Twelve lengthwise members tie together the two arched ribs of a field robot and back up its sheet skin.

- The ribs' facing sides are 992 mm apart. x is measured from midway.
- The skin lies on the member's outer face. On ten members it is riveted at x ±172, on the other two at x 0 and ±311.
- Eight members also carry cable trays on their inner face, with M4 screws at x ±317 and ±373. No nut can be held behind them.
- Lamp ballasts come within 27 mm of the skin.
- Someone may lean on the skin: 250 N at mid-length.
- Any member should fit any place.
- 600 are needed each year.

With 27 mm between skin and ballasts, I take 20 × 20 × 2 mm square tube. Its flat faces suit both skin and cable trays, and its ends meet the ribs squarely for welding. It is sawn to 992 mm from 6063-T6, a common alloy for thin box section.

A 250 N push at mid-length gives 62 N m if the ends count as hinged. With the rivet hole at x 0 taken off, that is about 105 MPa, below yield.

All twelve are made to one drawing, so any of them fits any place. The outer wall is drawn with five holes of 4.1 mm, at 0, ±172 and ±311, which cover both rivet patterns. The inner wall has four of 6 mm for M4 rivet nuts, which are set from one side. Drilling follows welding: the nut holes in a jig, the rivet holes through the skin, so each place gets only those it needs.

The part in FreeCAD (millimetres):

```python
"""Stringer."""

import FreeCAD as App
import Part
from FreeCAD import Vector

HOOP_X = 516
HOOP_W = 40
STRINGER_W, STRINGER_T = 20, 2
RIVET_X = 172
BRACE_X = 311
STRIP_X = 345
STRIP_SCREW_X = 28
RIVET_NUT = {4: (6, 9, 1, 8.7, 4.5), 6: (9, 13, 1.5, 14, 6.5)}  # hole, head, head's height, depth as set, thread
RIVET_HOLE = 4.1

STRINGER_L = 2 * HOOP_X - HOOP_W
STRINGER_HOLES = [(x, 0) for x in (-BRACE_X, -RIVET_X, 0, RIVET_X, BRACE_X)]
STRINGER_NUTS = [(x + dx, 0) for x in (-STRIP_X, STRIP_X) for dx in (-STRIP_SCREW_X, STRIP_SCREW_X)]


def rounded_bar(w, r):
    """Square bar along x with rounded long edges."""
    bar = Part.makeBox(STRINGER_L, w, w, Vector(-STRINGER_L / 2, -w / 2, -STRINGER_W / 2 - w / 2))
    return bar.makeFillet(r, [e for e in bar.Edges if e.Length > STRINGER_L / 2])


stringer = rounded_bar(STRINGER_W, 2 * STRINGER_T).cut(rounded_bar(STRINGER_W - 2 * STRINGER_T, STRINGER_T))

holes = [Part.makeCylinder(RIVET_HOLE / 2, STRINGER_T, Vector(x, y, -STRINGER_T)) for x, y in STRINGER_HOLES]
holes += [Part.makeCylinder(RIVET_NUT[4][0] / 2, STRINGER_T, Vector(x, y, -STRINGER_W)) for x, y in STRINGER_NUTS]
stringer = stringer.cut(holes)

result = stringer
Part.show(result)
```
